This plate closes the top of a welded pedestal and carries a 280 kg robot arm. Positions are from the arm's upright axis, x toward the work.

- Below: a rectangle of 80 mm square steel tubes. Tube centres lie at x = -212 and 258, and at y = ±290.
- Above: three round pads, 70 mm across, are welded on at (246, 0) and (-123, ±213). An M16 screw comes down through each and reaches 18 mm below the plate's top face.
- The arm can put 2300 N m of overturning moment and 2300 N m of turning moment into the plate.
- The pads need full support.
- Indoor use.
- 24 a year.

The plate has to turn three point loads into loads on a tube frame. The worst overturning pulls on the single front screw against the line through the other two, 369 mm away: 2300 / 0.369 = 6.2 kN. I tap the M16 threads straight into 20 mm of mild steel, which uses all 18 mm of the screw's reach and needs no nuts below.

The outline, 550 x 660 mm with 8 mm corners, ends flush with the outer faces of the tubes, to which it is welded. A window of 335 x 335 mm in the middle saves 17.5 kg. It can't be much larger: the rear pads begin 178 mm from the centre line, and the window's edge is at 167.5, so they keep 10.5 mm of plate beyond their rims.

Outline and window are cut by laser, and the threads are made in a drilling jig. Six 16 mm and two 22 mm plain holes lie over the side tubes.

CAD program (CadQuery, mm):

```python
"""Pedestal plate."""

import cadquery as cq

FOOT_CIRCLE = 492
ARM_AT = 1356
FRAME_TUBE = 80
FRAME_HALF, RAIL_Y = 1608, 290
PEDESTAL_LONG = 550
PEDESTAL_PLATE = 20
PEDESTAL_MIDDLE = ARM_AT - FRAME_HALF + PEDESTAL_LONG / 2  # ahead of axis 1
PEDESTAL_WINDOW = 335

window = (
    cq.Workplane("XY")
    .rect(PEDESTAL_WINDOW, PEDESTAL_WINDOW)
    .extrude(PEDESTAL_PLATE)
    .edges("|Z")
    .fillet(25)
)

plate = (
    cq.Workplane("XY")
    .center(PEDESTAL_MIDDLE, 0)
    .rect(PEDESTAL_LONG, 2 * RAIL_Y + FRAME_TUBE)
    .extrude(PEDESTAL_PLATE)
    .edges("|Z")
    .fillet(8)
    .cut(window)
)

result = (
    plate
    # tapped through
    .faces(">Z").workplane(origin=(0, 0, PEDESTAL_PLATE))
    .polarArray(FOOT_CIRCLE / 2, 0, 360, 3)
    .hole(16)
    .faces(">Z").workplane(origin=(PEDESTAL_MIDDLE, 0, PEDESTAL_PLATE))
    .rarray(460, 570, 2, 2)
    .hole(16)
    .faces(">Z").workplane(origin=(0, 0, PEDESTAL_PLATE))
    .pushPoints([(20, 285), (20, -285)])
    .hole(16)
    .faces(">Z").workplane(origin=(0, 0, PEDESTAL_PLATE))
    .pushPoints([(85, 285), (85, -285)])
    .hole(22)
)
```
